Two identical covers close the sides of a robot's forearm at the wrist. Each needs a seal to IP65 against its milled flat.

X is measured from the elbow along the forearm, Y across it. The cover's lip lets the seal reach this line, mirrored about Y = 0: (468.4, 0) (464, 21.7) (450, 38.4) (430, 47.1) (405, 49.3) (375, 51.8) (344, 53.8) (310, 54.5) (285, 53.8) (267.9, 53.1), then straight across.

Screws in 5 mm steel bushes stand at (463, 0), (430, ±41), (344, ±49) and (276, ±48). Water can run down beside them. The cover is a deep, stiff shell, 28 mm high, and stands on hard stops that leave a 1.6 mm gap. Steam, washing water, occasional opening. That makes 3,000 seals a year.

A stiff cover on hard stops keeps its gap, so a solid gasket works and outlasts a soft one through repeated openings. Silicone of 40 Shore A stands the steam. From 2 mm sheet it is squeezed to 1.6, which is 20%.

The outer edge follows the given line, and the strip is 5 mm wide. That alone would leave the screws open as leaks. Each therefore gets a 10 mm eye, trimmed at the outer edge, with a 5.4 mm hole: 0.2 mm of play round the bush, so all seven pass through the gasket as the cover goes on, and hold it in place without glue.

The shape is flat and symmetrical about the forearm's middle. One steel-rule die cuts it, and the same piece serves both sides.

CAD program (CadQuery, mm):

```python
"""Wrist gasket."""

import cadquery as cq

LIMITER = (3.8, 5, 8, 0.8)  # bore, body, head and its thickness
GASKET = 2
GASKET_WIDTH = 5
GASKET_PLAY = 0.2
GASKET_EYE = 10  # the ring that seals round each limiter
COVER_X = 266
WRIST_HALF = ((468.4, 0), (464, 21.7), (450, 38.4), (430, 47.1), (405, 49.3), (375, 51.8), (344, 53.8), (310, 54.5), (285, 53.8), (COVER_X + 1.9, 53.1))  # the gasket's edge, from its tip back
WRIST_SCREWS = [(463, 0)] + [(x, y * side) for x, y in ((430, 41), (344, 49), (276, 48)) for side in (1, -1)]


def inset(points, by):
    """A closed outline that runs anticlockwise, moved inward."""
    inward = [cq.Vector(a[1] - b[1], b[0] - a[0]).normalized() for a, b in zip(points, [*points[1:], points[0]])]
    moves = [(m + n) * (by / (1 + m.dot(n))) for m, n in zip([inward[-1], *inward], inward)]
    return [(x + move.x, y + move.y) for (x, y), move in zip(points, moves)]


def gasket(outside, inside, screws, thick=GASKET):
    eyes = cq.Workplane("XY").pushPoints(screws).circle(GASKET_EYE / 2).extrude(thick)
    holes = cq.Workplane("XY").pushPoints(screws).circle(LIMITER[1] / 2 + GASKET_PLAY).extrude(thick)
    opening = cq.Workplane("XY").spline(inside).close().extrude(thick).cut(eyes)
    return cq.Workplane("XY").spline(outside).close().extrude(thick).cut(opening).cut(holes)


def make_wrist_gasket():
    rim = [(x, -y) for x, y in WRIST_HALF[:0:-1]] + list(WRIST_HALF)
    return gasket(rim, inset(rim, GASKET_WIDTH), WRIST_SCREWS)


result = make_wrist_gasket()
```
